The screw pushes this jaw along a drill vise's ways. Heights are from the ways; lengths run back from the moving plate's back face.

- Plate: 125 x 22 x 6 mm, lower edge at +6; two M6 screws at +17, 50 mm apart.
- Ways: 15 mm thick, either side of a 50 mm window. Fully open, the window ends at 26, corners R6. Shut, it ends at -6, but continues below -6 height as far as -19.
- Keeper below: two M8x25 screws at 7, 32 mm apart, through 12 mm of plate and washer.
- Screw at +11: flat 11.4 mm tip; 7 mm waist from 7 to 13.5 mm behind it; 16 mm thread from 18 mm. An M6x10 set screw with a 4 mm dog pulls on the waist.

Load is 9.6 kN at +28. Free twist must stay under 0.5°. Drill points need 4 mm below the ways beside the plate. Quantity: 6,000 a year.

Twist decides the tongue. It is 49.8 mm wide and runs from 16 mm ahead of the plate seat to 26 mm behind. That leaves 33 mm of straight flank, so 0.2 mm of play allows 0.35°. The front 16 mm is cut down to 7 mm below the ways, which clears drill points and passes under the fixed jaw. The tongue is 15.2 mm deep, so the keeper can be tightened fully and still run 0.2 mm free.

The piece is sand cast in grey iron, with pockets open upward so that it needs no core, then milled. The wall is 12 mm thick; 9.6 kN x 22 mm over 125 x 12² / 6 mm³ is 70 MPa, before its end ribs and boss help.

The 12 mm socket has its floor 10 mm behind the seat. The set screw hole is 9.5 mm from that floor, so the dog has 0.5 mm of backlash on one side and 2 mm for socket wear on the other.

The model, in CadQuery:

```python
"""Sliding jaw. X runs back from the plate seat; the ways are at z = 37, and their undersides, the runners, at z = 22."""

from math import radians, tan
import cadquery as cq

DRAFT = 1.5
STOCK = 2
ROOT_R, CORNER_R, EDGE_R = 3, 2, 1.5
WAY_Z = 37
WINDOW_W = 50
RUNNER_Z = 22
JAW_W, JAW_Z, RIB_W = 125, 63, 12.5
AXIS_Z = 48
PLATE_Z = 43
PLATE_H = 22
PLATE_SCREW_PITCH = 50
SLIDER_L, SLIDER_WALL, SLIDER_FLOOR_Z, FLOOR_R = 26.5, 12, 43, 4
SHOULDER_L, SHOULDER_H = 8, 6.5
BOSS_W, BOSS_Z, BOSS_R = 29, 62, 7
TONGUE_L, TONGUE_R = 26, 6
NOSE_L, NOSE_Z, NOSE_R = 16, 30, 3  # the tongue runs on under the plate, low enough for a drill to break through
PLAY = 0.2  # of the tongue in the window and of the keeper under the runners
SOCKET_D, SOCKET_X, SOCKET_SINK_D = 12, 10, 14  # greased
DOG_X = 19.5  # set screw
KEEPER_X = 7
KEEPER_PITCH = 32
KEEPER_TAP_L, KEEPER_DRILL_L = 15.5, 19
M6 = 6
M8 = 8
M8_CORE = 6.8
LEAN = tan(radians(DRAFT))
PLATE_SCREW_Z = PLATE_Z + PLATE_H / 2
TONGUE_Z = RUNNER_Z - PLAY


def jaw_pocket():
    """The hollow in the sliding jaw's back, round the boss for the lead screw."""
    top = JAW_Z + 2 * ROOT_R
    depth = top - SLIDER_FLOOR_Z
    spread = 2 * LEAN * depth
    boss_top_w = BOSS_W - 2 * LEAN * (BOSS_Z - WAY_Z)
    boss = (
        cq.Workplane("YZ")
        .polyline([
            (-BOSS_W / 2, WAY_Z),
            (BOSS_W / 2, WAY_Z),
            (boss_top_w / 2, BOSS_Z),
            (-boss_top_w / 2, BOSS_Z),
        ])
        .close()
        .extrude(3 * SLIDER_L)
        .faces(">Z").edges("|X").fillet(BOSS_R)
    )
    pocket = (
        cq.Workplane("XY", origin=((SLIDER_WALL + 2 * SLIDER_L) / 2, 0, top))
        .rect(2 * SLIDER_L - SLIDER_WALL + spread, JAW_W - 2 * RIB_W + spread)
        .extrude(-depth, taper=DRAFT)
        .cut(boss)
    )
    pocket = pocket.faces("<Z").edges("|X").fillet(FLOOR_R)
    return pocket.faces("<X").edges().filter(lambda edge: edge.Center().z < JAW_Z).fillet(CORNER_R)


def sliding_jaw_casting():
    parting = WAY_Z - STOCK
    front, back = -STOCK - 0.5, SLIDER_L + LEAN * STOCK
    # Wall, floor, two shoulders and the boss
    casting = (
        cq.Workplane("XY", origin=((front + back) / 2, 0, parting))
        .rect(back - front, JAW_W)
        .extrude(JAW_Z - parting, taper=DRAFT)
        .cut(jaw_pocket())
    )
    top_back = back - LEAN * (JAW_Z - parting)
    run = SHOULDER_L + LEAN * SHOULDER_H
    shoulder = (
        cq.Workplane("XZ", origin=(0, JAW_W / 2, 0))
        .polyline([
            (top_back - SHOULDER_L - run, JAW_Z + SHOULDER_H),
            (top_back - SHOULDER_L + 2 * run, JAW_Z - 2 * SHOULDER_H),
            (top_back - SHOULDER_L + 2 * run, JAW_Z + SHOULDER_H),
        ])
        .close()
        .extrude(JAW_W / 4)
    )
    casting = casting.cut(shoulder).cut(shoulder.mirror("XZ"))
    # Round the edges of the top, the shoulders and the back
    return (
        casting.faces()
        .filter(
            lambda face: face.Center().z > JAW_Z - 0.01
            or (face.Center().x > SLIDER_WALL + CORNER_R and face.normalAt().x > 0.5)
        )
        .edges()
        .filter(lambda edge: edge.Center().x > 0 and edge.Center().z > WAY_Z)
        .fillet(EDGE_R)
    )


# Sole, tongue and plate seat
above_ways = cq.Workplane("XY", origin=(0, 0, WAY_Z)).box(
    4 * SLIDER_L, 2 * JAW_W, JAW_Z, centered=(True, True, False)
)
tongue = (
    cq.Workplane("XY", origin=(-NOSE_L, 0, TONGUE_Z))
    .box(NOSE_L + TONGUE_L, WINDOW_W - PLAY, WAY_Z - TONGUE_Z, centered=(False, True, False))
    .edges("|Z and <X").fillet(NOSE_R)
    .edges("|Z and >X").fillet(TONGUE_R)
)
plate_seat = cq.Workplane("XY", origin=(-NOSE_L, 0, NOSE_Z)).box(
    NOSE_L, JAW_W, JAW_Z - NOSE_Z, centered=(False, True, False)
)
jaw = sliding_jaw_casting().intersect(above_ways).union(tongue).cut(plate_seat)

# Socket, and tapped holes for the plate, the set screw and the keeper
jaw = (
    jaw.copyWorkplane(cq.Workplane("YZ", origin=(SLIDER_L, 0, 0)))
    .pushPoints([(0, AXIS_Z)])
    .cskHole(SOCKET_D, SOCKET_SINK_D, 90, depth=SLIDER_L - SOCKET_X)
)
plate_screws = (
    cq.Workplane("YZ")
    .pushPoints([(-PLATE_SCREW_PITCH / 2, PLATE_SCREW_Z), (PLATE_SCREW_PITCH / 2, PLATE_SCREW_Z)])
    .circle(M6 / 2)
    .extrude(SLIDER_L)
)
set_screw = cq.Workplane("XY", origin=(DOG_X, 0, AXIS_Z)).circle(M6 / 2).extrude(BOSS_Z)
keeper_points = [(KEEPER_X, -KEEPER_PITCH / 2), (KEEPER_X, KEEPER_PITCH / 2)]
keeper_taps = (
    cq.Workplane("XY", origin=(0, 0, TONGUE_Z))
    .pushPoints(keeper_points)
    .circle(M8 / 2)
    .extrude(KEEPER_TAP_L)
)
keeper_drills = (
    cq.Workplane("XY", origin=(0, 0, TONGUE_Z))
    .pushPoints(keeper_points)
    .circle(M8_CORE / 2)
    .extrude(KEEPER_DRILL_L)
)

result = jaw.cut(plate_screws).cut(set_screw).cut(keeper_taps).cut(keeper_drills)
```
